Two sealed batteries power a service robot. Each is 181 mm wide, 77 mm deep and 167 mm high, and weighs 6.4 kg. They stand one behind the other on the chassis plate and slide out to the rear. What is needed is a guide that holds them sideways; other parts hold them fore and aft and from above. A 4 mm plastic mat lies under them, fixed by four M4 screws that go on into the plate. From the centre of the pair these are 45 mm fore and aft and 35 mm to each side. Two other M4 screws may show their tips through the plate 60 mm forward and 50 mm to each side. A knock can push the batteries sideways with half their weight, 63 N. One per robot, 200 a year.

A shallow channel, open at both ends, guides the batteries and lets them slide straight out. I make it from 1.5 mm steel, laser-cut, bent twice and zinc-plated.

Inside it is 182.4 mm wide, 0.7 mm more than the battery on each side: free to slide, with little rattle. The walls are 30 mm high, which leaves 24.5 mm above the mat. If the whole 63 N acts at the top of one wall, bending at its foot is 63 x 28.5/(150 x 1.5²/6) = 32 MPa.

The length is 150 mm, so the 154 mm pair stands 2 mm proud at each end and whatever holds the batteries fore and aft can touch them. Four 4.5 mm holes pass the mat's screws, and two 6 mm holes clear the other tips, so the floor lies flat on the plate.

The part in CadQuery (millimetres):

```python
"""Battery tray. A channel in which the batteries slide out through the hatch."""

import cadquery as cq

clear = {3: 3.4, 4: 4.5, 5: 5.5, 6: 6.6, 8: 9}  # clearance holes
battery = (181, 77, 167)
battery_y = 160
box_t = 1.5
box_l = 150
box_h = 30
box_play = 0.7
box_screws = (70, 90)
guide_y = 82
guide_screws = 100
guide_foot = 18


def grid(dx, dy, x=0, y=0):
    """The four corners of a rectangle."""
    return [(x + i * dx / 2, y + j * dy / 2) for j in (-1, 1) for i in (-1, 1)]


guide_spots = grid(guide_screws, 2 * (guide_y + guide_foot))
box_spots = grid(*box_screws, 0, battery_y)

box_w = battery[0] + 2 * box_play  # between the walls


def in_box(spots):
    """Places on the chassis as the battery tray has them, whose x runs toward the hatch."""
    return [(y - battery_y, -x) for x, y in spots]


room = (
    cq.Workplane("XY")
    .box(box_l, box_w, box_h, centered=(True, True, False))
    .edges("|X and <Z")
    .fillet(box_t)
    .translate((0, 0, box_t))
)
tray = (
    cq.Workplane("XY")
    .box(box_l, box_w + 2 * box_t, box_h, centered=(True, True, False))
    .edges("|X and <Z")
    .fillet(2 * box_t)
    .cut(room)
)
for d, spots in ((clear[4], in_box(box_spots)), (6, in_box(guide_spots[2:]))):  # its screws; room for the tips of others
    tray = tray.cut(cq.Workplane("XY").pushPoints(spots).circle(d / 2).extrude(box_t))

result = tray
```
